- A hand-swung jib must not drift when let go. This part rubs on the fixed steel post and gives about 5 N m of drag.
- Post: 74.5 mm in diameter, upright.
- Guide: a horizontal 20.2 mm hole in the turning hub, from 43 to 60 mm from the post's axis.
- Behind it: a stack of disc springs, 20 mm across, whose front lies 55.9 mm from the post's axis and presses with 410 N.
- Motion: up to one turn and back, slowly, many times an hour.
- Surroundings: indoors, between two greased bearings whose seals keep this space dry.
- Needed: 150 a year. It wears and must be cheap to replace.

The drag asks for 5 N m / (410 N × 0.0373 m), a friction coefficient of 0.33. Dry phenolic laminate on steel is a likely match, to be confirmed by test, and it wears in preference to the post.

The pad is turned from rod to 19.9 mm, so it slides in its 20.2 mm guide. Its front is hollowed to the post's radius, 37.25 mm. A flat front would touch along a line; the saddle spreads 410 N over about 311 mm², or 1.3 MPa. The saddle also keeps the pad from turning in its hole.

Through the middle it measures 18.65 mm, which fills the space from post to springs. About 13 mm of that lies inside the guide. The rear edge has a 0.5 mm chamfer.

The model, in FreeCAD:

```python
"""Slew pad, drawn standing on its saddle: z points away from the post, whose axis lies along y at z = -33.25."""

import FreeCAD as App
import Part
from FreeCAD import Vector

MAIN_BEARING_BORE = 75
HUB_D = 120
CHEEK_T = 8
HEAD_HALF = HUB_D / 2 + CHEEK_T
DRAG_SUNK = 1
PAD_D = 20
THRUST_T = 3
STACK_L = 8.1
STACK_Z = -DRAG_SUNK - THRUST_T - STACK_L
EDGE = 0.5

POST_R = MAIN_BEARING_BORE / 2 - 0.25
PAD_LENGTH = HEAD_HALF + STACK_Z - POST_R
SADDLE_DEPTH = 4

height = PAD_LENGTH + SADDLE_DEPTH
pad = Part.makeCylinder((PAD_D - 0.1) / 2, height)
top_edges = [e for e in pad.Edges if abs(e.CenterOfMass.z - height) < 0.01]
pad = pad.makeChamfer(EDGE, top_edges)

post = Part.makeCylinder(POST_R, 2 * PAD_D, Vector(0, -PAD_D, SADDLE_DEPTH - POST_R), Vector(0, 1, 0))

result = pad.cut(post)
Part.show(result)
```
